On a reducer's crank, a caged roller set runs on an eccentric and must not creep off its end. This part stops it.

- Eccentric: 30 mm, offset 1.5 mm from the shaft's axis. The cage round it spans 33 to 39 mm, and the disc's raceway outside is 42 mm, all centred on the eccentric.
- Shaft: 20.015 mm journal, ending 16 mm from the eccentric's face. A taper bearing cone, 14 mm wide with a 33 mm face, must end flush with it.
- Surrounding bore: 47 mm, centred on the shaft.
- The cone presses towards the eccentric with up to 2.2 kN. Any error in thickness or parallelism upsets that preload.
- The crank turns in the disc at up to 600 rpm, and this part with it. The cage follows at 250 rpm, so it rubs at up to 350 rpm, in grease.
- Needed: 72,000 a year.

The bearing cone alone cannot hold the cage all round: on the eccentric's high side the cage starts 18 mm from the shaft's axis, and the cone's face ends at 16.5. A flat ring between them closes that gap.

Its outside must exceed 36 mm to catch the cage there. It must stay under 39 mm to miss the disc, whose raceway comes to 19.5 mm from the axis on the low side. So it is 38 mm. The bore is 20.3 mm, to slip over the journal. The thickness is what the cone leaves, 16 − 14 = 2 mm.

C45 strip is stamped, hardened against the rubbing cage, and ground on both faces so that the preload passes through evenly.

The part in build123d (millimetres):

```python
"""Crank washer."""

from build123d import *

JOURNAL_D = 20
WASHER_D = 38
WASHER_T = 2
WASHER_BORE = JOURNAL_D + 0.3
outer = WASHER_D
bore = WASHER_BORE
thickness = WASHER_T

with BuildPart() as ring:
    with BuildSketch():
        Circle(outer / 2)
        Circle(bore / 2, mode=Mode.SUBTRACT)
    extrude(amount=thickness)

result = ring.part
```
